Root fitting of a plug-in rotor arm, for clockwise rotors. Lengths count outward from the body stub's end.

- Socket: 29 mm bore from -10.5 to its face at +10. Two 3 mm pins at -2.5, at 0° and 150°, reach 1.85 into the bore; the other hand's stand 120° apart.
- A collar with a 30.3 bore and a 3 mm lip pulls the arm home. It must back off 6 mm before it meets the arm's shell at 22.
- Connector insert: 25 across, from -10 to 0, held by a 2 mm cross pin at -5, 270°. Its loom is 7.9 across.
- Arm: a 25 mm metal tube, bonded inside, slightly curved; a shell with a 28.4 bore, bonded outside. Four M2.5 screws at 28, at 45° to the pins' zero.
- Seal: O-ring 27 x 1.
- Load: 21 N upward, 215 mm out.
- 150 a year.

Almost every surface is round and concentric, so it is turned from 6061-T6, then slotted and cross-drilled.

The nose is 28.9 in the 29 seat. Two 3.2 mm slots, 9.5 long and 150° apart, admit only the matching socket's pins.

A 33 mm flange, from 10 to 13, seats on the socket's face and gives the collar its shoulder. Behind it a 30 mm neck runs to 22, which leaves 9 mm: the 3 mm lip plus its 6 mm of travel.

The O-ring groove lies at 3, over a short land with a 22 mm bore. The wall there is 2.7; over the tube's bore it would be under 1.

The tube's seat is 25.5, loose enough for glue and for a slight curve in a straight bore. The 28.2 tail, 11 long, enters the shell and takes the four screws. In the neck, 4.2 N m over 1,270 mm³ is only 3 MPa.

The model, in FreeCAD:

```python
"""Spigot CW."""

import FreeCAD as App
import Part
from FreeCAD import Vector

STUB_R = 235
ARM_SCREW_R = 263
SCREW_CLOCK = (45, 135, 225, 315)
COLLAR_END = 16
COLLAR_TURNS = 4
THREAD_P = 1.5
SOCKET_FACE = 10
SEAT_D = 29
NOSE, FLANGE_D, FLANGE_END, NECK_D, TAIL_END = -10, 33, 13, 30, 33
NOSE_D = SEAT_D - 0.1
ARM_START = COLLAR_END + COLLAR_TURNS * THREAD_P
INSERT_SEAT = 25
PLUG_BACK = 0
SPIGOT_BORE = 22
RING_AT, RING_GROOVE_D, RING_GROOVE_W = 3, 27.4, 1.5  # O-ring 27 x 1
KEY_SLOT = 3.2
KEY_DEPTH = 9.5
KEY_CLOCKS = {"CCW": (0, 120), "CW": (0, 150)}  # an arm goes only into a socket of its own sense of rotation
DOWEL_D = 2
DOWEL_CLOCK = 270
PLUG_DOWEL_AT = (14.3, -5)
TAIL_D = 28.2
TAIL_CHAMFER = 0.4
SPAR_D = 25
SPAR_SEAT = SPAR_D + 0.5
SPAR_FLOOR = 4.5


def turned(*profile):
    """A solid of revolution about z through (diameter, z) corners."""
    points = [Vector(d / 2, 0, z) for d, z in profile]
    face = Part.Face(Part.makePolygon(points + points[:1]))
    return face.revolve(Vector(0, 0, 0), Vector(0, 0, 1), 360)


def radial(clock, r, z):
    """A place on a coupling's side, with z outward."""
    turn = App.Placement(Vector(0, 0, 0), App.Rotation(Vector(0, 0, 1), clock))
    return turn * App.Placement(Vector(r, 0, z), App.Rotation(Vector(0, 1, 0), 90))


PLUG_DOWEL = radial(DOWEL_CLOCK, *PLUG_DOWEL_AT)
SPIGOT_TAPS = [radial(clock, TAIL_D / 2, ARM_SCREW_R - STUB_R) for clock in SCREW_CLOCK]
hand = "CW"

near, far = RING_AT - RING_GROOVE_W / 2, RING_AT + RING_GROOVE_W / 2
blank = turned((INSERT_SEAT + 0.6, NOSE), (NOSE_D - 1, NOSE), (NOSE_D, NOSE + 1), (NOSE_D, near), (RING_GROOVE_D, near), (RING_GROOVE_D, far), (NOSE_D, far),
               (NOSE_D, SOCKET_FACE), (FLANGE_D, SOCKET_FACE), (FLANGE_D, FLANGE_END), (NECK_D, FLANGE_END), (NECK_D, ARM_START), (TAIL_D, ARM_START),
               (TAIL_D, TAIL_END - TAIL_CHAMFER), (TAIL_D - 2 * TAIL_CHAMFER, TAIL_END), (SPAR_SEAT + 2 * TAIL_CHAMFER, TAIL_END), (SPAR_SEAT, TAIL_END - TAIL_CHAMFER),
               (SPAR_SEAT, SPAR_FLOOR), (SPIGOT_BORE, SPAR_FLOOR), (SPIGOT_BORE, PLUG_BACK), (INSERT_SEAT, PLUG_BACK), (INSERT_SEAT, NOSE + 0.3))
cuts = []
for clock in KEY_CLOCKS[hand]:
    slot = Part.makeBox(2 * KEY_DEPTH, KEY_SLOT, 10, Vector(-KEY_DEPTH, -KEY_SLOT / 2, -5))
    cuts.append(slot.transformed(radial(clock, NOSE_D / 2, NOSE).toMatrix()))
for places, d in (([PLUG_DOWEL], DOWEL_D), (SPIGOT_TAPS, 2.5)):
    for place in places:
        hole = Part.makeCylinder(d / 2, 10, Vector(0, 0, -5))
        cuts.append(hole.transformed(place.toMatrix()))
spigot = blank.cut(cuts)

result = spigot
Part.show(result)
```
